A hydraulic travel motor leaks a little oil into its case, and this pipe takes it to a fixed coupling for the customer's hose. Pressure is about 2 bar.

Take the motor's axis as datum, x toward the coupling and y across; everything lies in one plane. The banjo's eye is centred at x = 32, y = -14. It can swivel, and the floor of its pipe socket lies 22 mm from the eye's centre. The coupling lies on y = 0, points along x, and its socket floor is at x = 122. Both sockets take 8 mm tube and hold it with a cutting ring and a nut 15 mm long. Keep each end straight for at least twice the nut's length.

The space is closed but damp. 400 a year.

The banjo's eye lies 14 mm to the side of the coupling's line, so one bend is needed, and the banjo's swivel is free to suit it. The choice of angle is narrow. At 13 degrees the straight at the coupling falls to 27 mm, and at 15 degrees the one at the banjo falls just under 30. At 14 degrees they are 31 and 33 mm, and both pass.

The tube is seamless mild steel, 8 × 1 mm, sawn to about 70 mm, bent once at 20 mm radius and zinc-plated against damp. At 2 bar the wall is hardly loaded; it is there for the cutting rings to bite on. The 6 mm bore lets leakage flow freely. The ends are plain, since the couplings do the sealing.

The part in build123d (millimetres):

```python
"""Drain pipe."""

import math
from build123d import *

PORT_X = 150
PORT_SPREAD = 44
LINE_AT = (-22, 17)
DRAIN_AT = (32, -14)
G38 = 16.662
G14 = 13.157
LINE = 16
DRAIN = 14
PIPE = {LINE: (10, 1.5, 25), DRAIN: (8, 1, 20)}  # steel tube: outside, wall, bend radius
BANJO = {LINE: (G38, 28, 40, 24), DRAIN: (G14, 24, 36, 19)}  # bolt's thread, eye, reach, bolt's hexagon
PIPE_SOCKET = 14
UNION_L = 30
LINE_SWIVEL, DRAIN_SWIVEL = 24, 14  # each end of a pipe stays straight for more than twice its nut's height
UNION_BACK = 12


def polar(r, angle):
    return r * math.cos(math.radians(angle)), r * math.sin(math.radians(angle))


def pipe_route(kind):
    """The corners of a pipe's centre line, from the floor of the banjo's socket to that of the union's."""
    port, swivel, union = (Vector(LINE_AT), LINE_SWIVEL, PORT_SPREAD) if kind == LINE else (Vector(DRAIN_AT), DRAIN_SWIVEL, 0)
    way = Vector(polar(1, swivel))
    return [port + way * (BANJO[kind][2] - PIPE_SOCKET), port + way * ((union - port.Y) / way.Y), Vector(PORT_X - UNION_BACK - UNION_L + PIPE_SOCKET, union)]


kind = DRAIN

(d, wall, radius), route = PIPE[kind], pipe_route(kind)
with BuildPart() as piece:
    with BuildLine():
        FilletPolyline(*route, radius=radius)
    with BuildSketch(Plane(route[0], z_dir=route[1] - route[0])):
        Circle(d / 2)
        Circle(d / 2 - wall, mode=Mode.SUBTRACT)
    sweep()

result = piece.part
```
